Sixty of these a year: the shaft that carries a spray arm and lets it slip on its servo. Zero is the upper face of its only bearing, a 6803 (17 × 26 × 5); z is up.

- Below, a tolerance ring 11 mm outside and 4 mm long sits inside the shaft from z −5 to −1. It slips at 0.5 N m.
- A ring magnet, 15 × 23 × 2.5 mm, must turn with the shaft and stay at least 0.8 mm above the bearing's steel. The lid's roof is at z 3.6, and a fixed ring 10.2 to 14.2 mm across comes down to z 2.1 to keep the shaft from rising.
- An 8 × 12 × 3 lip seal runs from z 3 to 6.
- The arm sits on an 8 mm bore from z 6.5 to 22.8, with a 2 mm cross pin at z 19.5.

A snagged arm loads it with 36 N at 200 mm. Water and crop chemicals reach the upper end.

The load is a bending moment of 36 × 200 = 7.2 N m at the root of the stem. The seal and the arm set the stem at 8 mm, where the stress is 7200/50.3 = 143 MPa. That rules out plastic. Stainless 303 would carry it and turns well, but its sulphur lets chlorides in the crop chemicals pit it under the seal's lip. So the bar must be 316L: it turns more slowly, but resists pitting far better, and its yield point of about 200 MPa stays above the 143. The root has a radius of 0.8 mm, which still ends below the seal.

Everything is round, so it is turned from bar. The 17 mm journal and the 11 mm seat for the tolerance ring are cut in one chucking, so that the ring grips evenly; 3 mm of wall stays between them.

A 19 mm flange, 0.8 mm thick, rests on the bearing and holds the magnet that far off its steel. A 15 mm shoulder above centres the magnet and ends at z 1.8, 0.3 mm under the lid's ring, so the shaft is shut in without rubbing. The shoulder is round and can't turn the magnet, so the magnet is glued to the flange.

The 2 mm pin hole is drilled in a jig. It lies near the top, inside the arm, away from the highest bending.

The part in CadQuery (millimetres):

```python
"""Swivel shaft."""

import cadquery as cq

swivel_bearing = (17, 26, 5)  # 6803 in stainless
rod_edge = 0.3
block_z = 390.5
block_h = 24.5
block_joint = block_z + block_h
swivel_top = block_joint + swivel_bearing[2]
swivel_seal = (8, 12, 3)
arm_magnet_bore = 15
slip_d = 10
slip_l = 4
slip_ring_t = 0.5
collar_d, collar_t, stem_d, stem_l, stem_r, pin_d = 19, 1.8, swivel_seal[0], 21, 0.8, 2  # the collar is shut in between the bearing and the lid
collar_flange_t = 0.8
arm_h = 11
arm_top = 445
arm_mid = arm_top - arm_h / 2

swivel_journal = swivel_bearing[2]
slip_bore = slip_d + 2 * slip_ring_t

shaft = (
    cq.Workplane("XY", origin=(0, 0, -swivel_journal))
    .circle(swivel_bearing[0] / 2)
    .extrude(swivel_journal)
    .faces(">Z")
    .workplane()
    .circle(collar_d / 2)
    .extrude(collar_flange_t)
    .faces(">Z")
    .workplane()
    .circle(arm_magnet_bore / 2)
    .extrude(collar_t - collar_flange_t)
    .faces(">Z")
    .workplane()
    .circle(stem_d / 2)
    .extrude(stem_l)
)
shaft = shaft.edges(cq.selectors.RadiusNthSelector(0)).edges("<Z").fillet(stem_r)
shaft = shaft.faces("<Z or >Z").edges().chamfer(rod_edge)
shaft = shaft.faces("<Z").workplane().hole(slip_bore, slip_l)
shaft = shaft.faces("<Z").edges(cq.selectors.RadiusNthSelector(0)).chamfer(rod_edge)

pin = (
    cq.Workplane("XZ", origin=(0, 0, arm_mid - swivel_top))
    .circle(pin_d / 2)
    .extrude(stem_d, both=True)
)

result = shaft.cut(pin)
```
